Every finger of a cord-driven prosthetic hand needs a base piece that turns on the palm, carries the finger's tube and takes the cord. That makes 48 a year.

Datum: the pivot; x across, y backward, z along the finger.
- Pivot: a 3 mm shoulder screw between lugs 7 mm apart. The lugs are round the pivot at 3.4 mm radius, with a hump of 3.5 mm radius about (y 6.3, z 3.5).
- Travel: 5 degrees back, where it must stop on the humps, to 75 forward.
- Finger tube: 12.2 mm bore, rim at z 9.5, two ears with a 2.5 mm cross pin at z 6.6.
- A 0.4 mm cord comes from a guide at (y -7.2, z -16). The drive can take up 12.5 mm. Pull is 55 N, 124 N in overload, and the cord mustn't slip.
- A 3 mm square link at x -1.8 and a 3.4 mm spring at x 1.6 start at (y 5.4, z 4) on the lugs and run up the tube. They swing across this piece in the fist.

The cord's lever comes first. With its clamp screw at (y -4.5, z 7), the cord pulls 5.7 mm from the pivot when open and uses 11.2 mm over the travel, inside the 12.5 available.

I print the piece solid in PETG, lying on the lever's face, so that the layers run along the neck. The pivot is then drilled to 3.1 mm and the cross hole reamed to 2.5.

The hub is 6.6 mm wide, which leaves 0.2 mm on each side between the lugs. Above it the body widens to 11.8 mm between the tube's ears, and a half-round plug reaches 8.5 mm into the bore to take the bending off the cross pin. Two shoulders are hollowed to the lugs' humps and seat on them at 5 degrees back.

The lever holds a brass M2 insert for the clamp. Beside it a 1 mm hole leads to a pocket for a crimped stop, so the cord's end is fixed even if the clamp slackens. Two grooves in the back clear link and spring in the fist.

CAD program (CadQuery, mm):

```python
"""Knuckle."""

import math
import cadquery as cq

RUN = 0.2  # side play between printed pieces
BORE_PLAY = 0.1  # a drilled pivot over its pin
LEAD_IN = 0.4
M2 = 2
INSERT_SIZES = {M2: (3, 3)}  # heat-set inserts: outside, length
DOWEL_D = 2
PIVOT_D = 3
CRIMP_D = 2
CRIMP_POCKET_L = 1.7
CRIMP_WAY = 1
LUG_GAP = 7
LUG_R = 3.4
LUG_HUMP = (6.3, 3.5)
LUG_HUMP_R = 3.5
FINGERS = {
    "little": (-51, -11, 39, 0, -1, 0.8),
    "ring": (-31.5, -11, 41, 15, 1, 1),
    "middle": (-8.5, -7.5, 43, 15, -1, 1),
    "index": (14.5, -7.5, 40, 15, 1, 1),
}
OPEN, CLOSED = -5, 75
ANCHOR = (5.4, 4)  # the link's fixed pin
HUB_R, NECK_R, CROSS_PIN_Z, CROSS_PIN_D = 3.3, 2.3, 6.6, 2.5
STOP_R = 3.8  # the shoulders that seat on the lugs
PLUG_H, PLUG_BACK, PLUG_TAPER, HORN_HEEL = 8.5, 0.5, 4, 1.2
HORN_X, HORN_FRONT, HORN_FOOT, CORD_SCREW = (-3.3, 0.4), 7.4, 2.5, (-4.5, 7)
FINGER_CRIMP = (-4, 3.6)
TUBE_D, TUBE_BORE, TUBE_Z, EAR_R = 16, 12.2, (9.5, 21), 2.9
SPRING_X = 1.6
SPRING_PIN = (3, 22.8)
SPRING_NECK = (1, 0.8)
JOINT_Y = 4
LINK_X, LINK_T, LINK_W = -1.8, 3, 3  # straight from pin to pin, so it is only pulled, with 10 MPa in the fist
LINK_EYE_R = 2.5
TIP_OPEN, TIP_CRANK, TIP_CRANK_ANGLE = 30, 6.8, 35  # the tip's bend when open; the link's pin from the joint
SPRING_WIRE = 0.4
SPRING_D = 3.4


def turned(point, angle):
    """A point (y, z) after a bend toward the palm."""
    c, s = math.cos(math.radians(angle)), math.sin(math.radians(angle))
    return (point[0] * c - point[1] * s, point[0] * s + point[1] * c)


def plus(a, b, k=1):
    return tuple(p + k * q for p, q in zip(a, b))


def heading(a, b):
    """The bend that lays z from a to b."""
    return math.degrees(math.atan2(a[0] - b[0], b[1] - a[1]))


TIP_LINK_PIN = turned((0, TIP_CRANK), TIP_CRANK_ANGLE)


def link_ends(name, bend=OPEN, tip=TIP_OPEN):
    """The link's two pins, seen from the first segment."""
    return turned(ANCHOR, -bend), plus((JOINT_Y, FINGERS[name][2]), turned(TIP_LINK_PIN, tip))


def crank_angle(joint, anchor, crank, link):
    reach = math.dist(joint, anchor)
    return heading(joint, anchor) % 360 - math.degrees(math.acos((reach**2 + crank**2 - link**2) / (2 * reach * crank)))


def tip_bend(name, bend):
    """The tip's bend against the first segment, as the link sets it."""
    return crank_angle((JOINT_Y, FINGERS[name][2]), turned(ANCHOR, -bend), TIP_CRANK, math.dist(*link_ends(name))) - TIP_CRANK_ANGLE


def spring_ends(bend):
    """The crowns of the return spring's hooks, which lie round its two pins."""
    low, high = ANCHOR, turned(SPRING_PIN, bend)
    way = turned((0, 0.5), heading(low, high))
    return plus(low, way, -DOWEL_D - SPRING_WIRE), plus(high, way, SPRING_NECK[0] + SPRING_WIRE)


KNUCKLE_W, CROSS_BOSS_W = LUG_GAP - 2 * RUN, TUBE_BORE - 2 * RUN

shoulder = TUBE_Z[0]
under = LUG_R + RUN + NECK_R

# hub and neck
knuckle = (
    cq.Workplane("YZ")
    .circle(HUB_R)
    .extrude(KNUCKLE_W / 2, both=True)
    .moveTo(0, CROSS_PIN_Z / 2)
    .rect(2 * NECK_R, CROSS_PIN_Z)
    .extrude(KNUCKLE_W / 2, both=True)
)

# boss for the cross pin, down to the lugs
boss = (
    cq.Workplane("YZ")
    .moveTo(0, under)
    .circle(NECK_R)
    .extrude(CROSS_BOSS_W / 2, both=True)
    .polyline([
        (-NECK_R, under),
        (NECK_R, under),
        (NECK_R, shoulder - NECK_R + PLUG_BACK),
        (PLUG_BACK, shoulder),
        (-NECK_R, shoulder),
    ])
    .close()
    .extrude(CROSS_BOSS_W / 2, both=True)
)
knuckle = knuckle.union(boss)

# shoulders that stop the open finger on the lugs
stop_t = (CROSS_BOSS_W - LUG_GAP) / 2
for x in (-CROSS_BOSS_W / 2, LUG_GAP / 2):
    side = cq.Workplane("YZ", origin=(x, 0, 0))
    sector = (
        side.polyline([
            (0, CROSS_PIN_Z),
            (NECK_R, shoulder - NECK_R + PLUG_BACK),
            (2 * EAR_R, shoulder - NECK_R + PLUG_BACK),
            (2 * EAR_R, LUG_R + RUN),
            (1.2, LUG_R + RUN),
        ])
        .close()
        .extrude(stop_t)
    )
    hump = side.moveTo(*turned(LUG_HUMP, -OPEN)).circle(LUG_HUMP_R).extrude(stop_t)
    stop = side.moveTo(0, CROSS_PIN_Z).circle(STOP_R).extrude(stop_t).intersect(sector).cut(hump)
    knuckle = knuckle.union(stop)

# the cord's lever, on which the tube's rim rests
horn = (
    cq.Workplane("YZ", origin=(HORN_X[0], 0, 0))
    .polyline([(-2, HORN_HEEL), (-2, shoulder), (-HORN_FRONT, shoulder), (-HORN_FRONT, HORN_FOOT)])
    .close()
    .extrude(HORN_X[1] - HORN_X[0])
    .edges("|X")
    .edges("<Y")
    .edges("<Z")
    .fillet(2)
)
knuckle = knuckle.union(horn)

# plug in the tube
plug = (
    cq.Workplane("XY", origin=(0, 0, shoulder))
    .circle(TUBE_BORE / 2 - RUN / 2)
    .extrude(PLUG_H)
    .faces(">Z")
    .edges()
    .chamfer(LEAD_IN)
)
# it thins toward its end, which bears on the tube's front wall
plug_back = (
    cq.Workplane("YZ")
    .polyline([
        (PLUG_BACK, shoulder),
        (PLUG_BACK - PLUG_TAPER, shoulder + PLUG_H),
        (TUBE_D, shoulder + PLUG_H),
        (TUBE_D, shoulder),
    ])
    .close()
    .extrude(TUBE_D / 2, both=True)
)
knuckle = knuckle.union(plug.cut(plug_back))

# a groove for the spring in the fist
low, high = ((SPRING_X, *turned(end, -CLOSED)) for end in spring_ends(CLOSED))
knuckle = knuckle.cut(
    cq.Workplane(
        obj=cq.Solid.makeCylinder(
            SPRING_D / 2 + RUN, math.dist(low, high), cq.Vector(*low), cq.Vector(*plus(high, low, -1))
        )
    )
)

# a groove for the shortest link in the fist, and for its eye in the open finger
low, high = link_ends("little", CLOSED, tip_bend("little", CLOSED))
link_l = math.dist(low, high)
corners = [(-LINK_W / 2 - RUN, 0), (LINK_W, 0), (LINK_W, link_l), (-LINK_W / 2 - RUN, link_l)]
link_groove = (
    cq.Workplane("YZ", origin=(LINK_X, 0, 0))
    .polyline([plus(low, turned(corner, heading(low, high))) for corner in corners])
    .close()
    .extrude(LINK_T / 2 + RUN, both=True)
)
eye_groove = (
    cq.Workplane("YZ", origin=(LINK_X, 0, 0))
    .moveTo(*link_ends("little")[0])
    .circle(LINK_EYE_R + RUN)
    .extrude(LINK_T / 2 + RUN, both=True)
)
knuckle = knuckle.cut(link_groove).cut(eye_groove)

# the room for a heat-set insert, with its lead-in
insert_d, insert_l = INSERT_SIZES[M2]
insert_room = (
    cq.Workplane("XY", origin=(HORN_X[1], *CORD_SCREW))
    .polyline([
        (0, 0),
        (0, insert_d / 2 + 0.3),
        (-0.3, insert_d / 2),
        (-insert_l - 1, insert_d / 2),
        (-insert_l - 1, 0),
    ])
    .close()
    .revolve(360, (0, 0), (1, 0))
)
knuckle = knuckle.cut(insert_room)

# the sleeve's pocket, in the lever's far side, and the cord's way on from its floor
crimp_seat = (HORN_X[0] + CRIMP_POCKET_L, *FINGER_CRIMP)
crimp_pocket = cq.Workplane("YZ", origin=crimp_seat).circle((CRIMP_D + RUN) / 2).extrude(-CRIMP_POCKET_L)
crimp_way = cq.Workplane("YZ", origin=crimp_seat).circle(CRIMP_WAY / 2).extrude(HORN_X[1] - crimp_seat[0])
knuckle = knuckle.cut(crimp_pocket).cut(crimp_way)

# pivot and cross pin
pivot_hole = cq.Workplane("YZ").circle((PIVOT_D + BORE_PLAY) / 2).extrude(KNUCKLE_W / 2, both=True)
cross_hole = (
    cq.Workplane("YZ").moveTo(0, CROSS_PIN_Z).circle(CROSS_PIN_D / 2).extrude(CROSS_BOSS_W / 2, both=True)
)
knuckle = knuckle.cut(pivot_hole).cut(cross_hole)

result = knuckle
```
